One arm of a spraying hexacopter has its motor leads leaving on the left, seen from the frame outward. We need the tube for that arm. Measure from its inner end.

- Inner end: a clamping socket 45 mm deep, bored 30.05 mm, with a level M3 cross bolt at 41.5 mm.
- Motor axis at 373 mm; thrust 72 N upward. Two clamps for 30 mm tube at 335.5 and 410.5 mm, each with a vertical 2 mm pin from above that sets the motor upright. Below, the inner clamp has an open 2 mm hole in line with its pin; the outer one is covered.
- Inside lies a speed controller that fills a 27.2 mm circle and loses 28 W. Two M3 screws from below, at 187 and 247 mm, draw it onto the wall through a saddle cut to suit the bore. Rotor wash cools the outside.
- Three 3 mm leads leave on the left at 385 mm, through a grommet.
- The tube reaches at least 30 mm past the outer clamp.
- The tube rises 3.5° toward its outer end. Rain and spray get in and must drain.
- 240 a year.

Socket and clamps fix the outside at 30 mm, and the controller leaves at most 1.4 mm of wall. I take drawn 6061 tube with a 1 mm wall. At the socket's mouth it carries 72 x 328 mm = 23.6 N m, or 37 MPa, and the motor rises 1.3 mm. Aluminium also spreads the controller's heat into the wash, which a plastic laminate would not.

The controller's screw holes are the ones to watch, being in the stretched underside. At the inner one the wall sees 21 MPa, and even three times that at the hole's edge is moderate. The 12 mm lead hole lies between the clamps, where the moment is only about 36 N x 25 mm = 0.9 N m.

The pin holes go through both walls, but the lower one at the inner clamp is no sure drain: surface tension can hold 4 x 0.072 N/m / (9810 N/m³ x 0.002 m) = 15 mm of water over a 2 mm hole, and the slope leads what it holds back to the controller. Alone it would miss the need to drain. The tube therefore has a 12 mm hole in its underside at 315 mm, between the inner clamp and the controller, where the wall sees only 6.5 MPa. By the same sum the rim of that hole bears 2.4 mm of water, less than the 12 / 3 = 4 mm mean depth of the half-round drop that would have to hang from it, so water can't close it. A 6 mm hole would bear 4.9 mm, against 2 mm for its drop, and could stay shut. The tube is 470 mm long, with an 8 mm cross hole 28 mm from its outer end. It is sawn, faced, drilled and anodised; 0.3 mm chamfers at both ends protect leads and hands.

The part in build123d (millimetres):

```python
"""Mirrored arm tube. x runs outward along its axis, from a point 8 mm inward of the tube's inner end; +y is left and +z is up."""

from build123d import *

M3_CLEAR = 3.4
EDGE_BREAK = 0.3  # on the rims of both ends, which hands and leads meet
DOWEL_D = 2
GROMMET_HOLE = 12
TUBE_D = 30
TUBE_WALL = 1
TUBE_L = 470
TUBE_START = 8
FLANGE_X = 46
FLANGE_T = 7
CROSS_BOLT_X = FLANGE_X + FLANGE_T / 2
BUMPER_HOLE_D, BUMPER_HOLE_IN = 8, 28
MOTOR_X, CLAMP_PITCH = 381, 75
CLAMP_XS = (MOTOR_X - CLAMP_PITCH / 2, MOTOR_X + CLAMP_PITCH / 2)
ESC_X = 225
ESC_PITCH = 60
UP = (Align.CENTER, Align.CENTER, Align.MIN)
DOWN = (Align.CENTER, Align.CENTER, Align.MAX)
ALONG_Y = Rot(-90, 0, 0)
LEAD_HOLE_X = MOTOR_X + 12
DRAIN_HOLE, DRAIN_X = 12, TUBE_START + 315  # wide enough that water can't close it
ESC_SPOTS = [(-ESC_PITCH / 2, 0), (ESC_PITCH / 2, 0)]
TUBE_HOLES = [(CROSS_BOLT_X, M3_CLEAR), (TUBE_START + TUBE_L - BUMPER_HOLE_IN, BUMPER_HOLE_D)]
side = 1

with BuildPart() as tube:
    with BuildSketch(Plane.YZ.offset(TUBE_START)):
        Circle(TUBE_D / 2)
        Circle(TUBE_D / 2 - TUBE_WALL, mode=Mode.SUBTRACT)
    extrude(amount=TUBE_L)
    chamfer(tube.edges().filter_by(GeomType.CIRCLE), EDGE_BREAK)
    for x, d in TUBE_HOLES:
        with Locations(Pos(x, 0, 0) * ALONG_Y):
            Hole(d / 2, TUBE_D)
    with Locations(Pos(LEAD_HOLE_X, 0, 0) * ALONG_Y):
        Cylinder(GROMMET_HOLE / 2, TUBE_D, align=UP, mode=Mode.SUBTRACT)
    with Locations(*[(x, 0) for x in CLAMP_XS]):  # the jaws' pins set the motor upright
        Hole(DOWEL_D / 2, TUBE_D)
    with Locations(*[Pos(ESC_X + x, y) * Rot(90 - 90 * side, 0, 0) for x, y in ESC_SPOTS]):  # the speed controller's screws, in the arm's underside
        Cylinder(M3_CLEAR / 2, TUBE_D, align=DOWN, mode=Mode.SUBTRACT)
    with Locations((DRAIN_X, 0)):  # drains the tube through its underside, ahead of the speed controller
        Cylinder(DRAIN_HOLE / 2, TUBE_D, align=DOWN, mode=Mode.SUBTRACT)

result = tube.part
```
